A safety laser scanner near the floor needs a holder that also shields it from pallets and trucks. The scanner is 100 x 100 mm, with corners rounded to 30 mm, and 116 mm high, with two M5 threads in its base, 60 mm apart across its middle. It sees 275° about its central axis, and the blind 85° faces the mounting plate. That upright plate is 80 mm high, with its middle 66 mm above the floor; two 9 mm holes for M8 bolts lie 70 mm apart at that level. Nothing may enter the scanner's view, and its cable leaves from the middle of one side, 30 mm above the base and below the window. The hall is dry; 50 holders a year.

The view decides the shape: metal may stand above, below and behind the scanner, but not beside it. A channel on its side does that, bent from 3.42 mm steel, 150 mm high and 127 mm deep.

The web is 130 mm wide. Seen from the scan axis, 71.6 mm in front of its inner face, it covers 2 x atan(65 / 71.6) = 84.5°, just inside the blind 85°. That distance also leaves about 22 mm behind the scanner for bolt heads; the cable goes out by the channel's open side.

The scanner stands on the lower flange, 10 mm above the floor at its underside, and has 27 mm of air under the upper one. Both flanges reach 2 mm past the middle of its front and take the first knock there. Their front corners are rounded to 55 mm, about flush with the scanner's own, so that a passing pallet slides off. Laser cutting and two bends make the whole piece.

The model, in FreeCAD:

```python
"""Scanner guard. z = 0 is its middle height, 85 mm above the floor; y = 0 is the web's face on the mounting plate, and the flanges point to +y."""

import FreeCAD as App
import Part
from FreeCAD import Vector

CLEAR = {3: 3.4, 4: 4.5, 5: 5.5, 6: 6.6, 8: 9, 10: 11}  # clearance holes
OUTRIGGER_Z = 66  # the height of the mounting plate's middle above the floor
# its web stands in the scanner's blind sector
GUARD_WIDTH = 130
GUARD_HEIGHT = 150
GUARD_DEPTH = 127
GUARD_T = 3.42
GUARD_Z = 10
GUARD_BOLTS = 70
SCANNER_D = 100
SCANNER_SCREWS = 60


def channel_block(width, depth, height, y, radius):
    """A block centred on x and z, with its two edges along x at the web side rounded."""
    block = Part.makeBox(width, depth, height, Vector(-width / 2, y, -height / 2))
    edges = [e for e in block.Edges
             if abs(e.CenterOfMass.y - y) < 1e-4 and abs(e.CenterOfMass.x) < 1e-4
             and abs(abs(e.CenterOfMass.z) - height / 2) < 1e-4]
    return block.makeFillet(radius, edges)


def holes(places, d, depth, direction):
    """Holes that start at each place and go along the direction."""
    return [Part.makeCylinder(d / 2, depth, place, direction) for place in places]


SCANNER_Y = GUARD_DEPTH - SCANNER_D / 2 - 2
SCANNER_PLACES = [Vector(side * SCANNER_SCREWS / 2, SCANNER_Y, -GUARD_HEIGHT / 2) for side in (-1, 1)]
BOLT_PLACES = [Vector(side * GUARD_BOLTS / 2, GUARD_T, OUTRIGGER_Z - GUARD_Z - GUARD_HEIGHT / 2) for side in (-1, 1)]

# the bent sheet: each bend's inner radius is its thickness
outside = channel_block(GUARD_WIDTH, GUARD_DEPTH, GUARD_HEIGHT, 0, 2 * GUARD_T)
inside = channel_block(GUARD_WIDTH + 20, GUARD_DEPTH, GUARD_HEIGHT - 2 * GUARD_T, GUARD_T, GUARD_T)
guard = outside.cut(inside)

# the flanges' free corners
corners = [e for e in guard.Edges
           if abs(e.CenterOfMass.y - GUARD_DEPTH) < 1e-4
           and abs(abs(e.CenterOfMass.x) - GUARD_WIDTH / 2) < 1e-4]
guard = guard.makeFillet(GUARD_WIDTH / 2 - 10, corners)

guard = guard.cut(holes(SCANNER_PLACES, CLEAR[5], GUARD_T, Vector(0, 0, 1)))
guard = guard.cut(holes(BOLT_PLACES, CLEAR[8], GUARD_T, Vector(0, -1, 0)))

result = guard
Part.show(result)
```
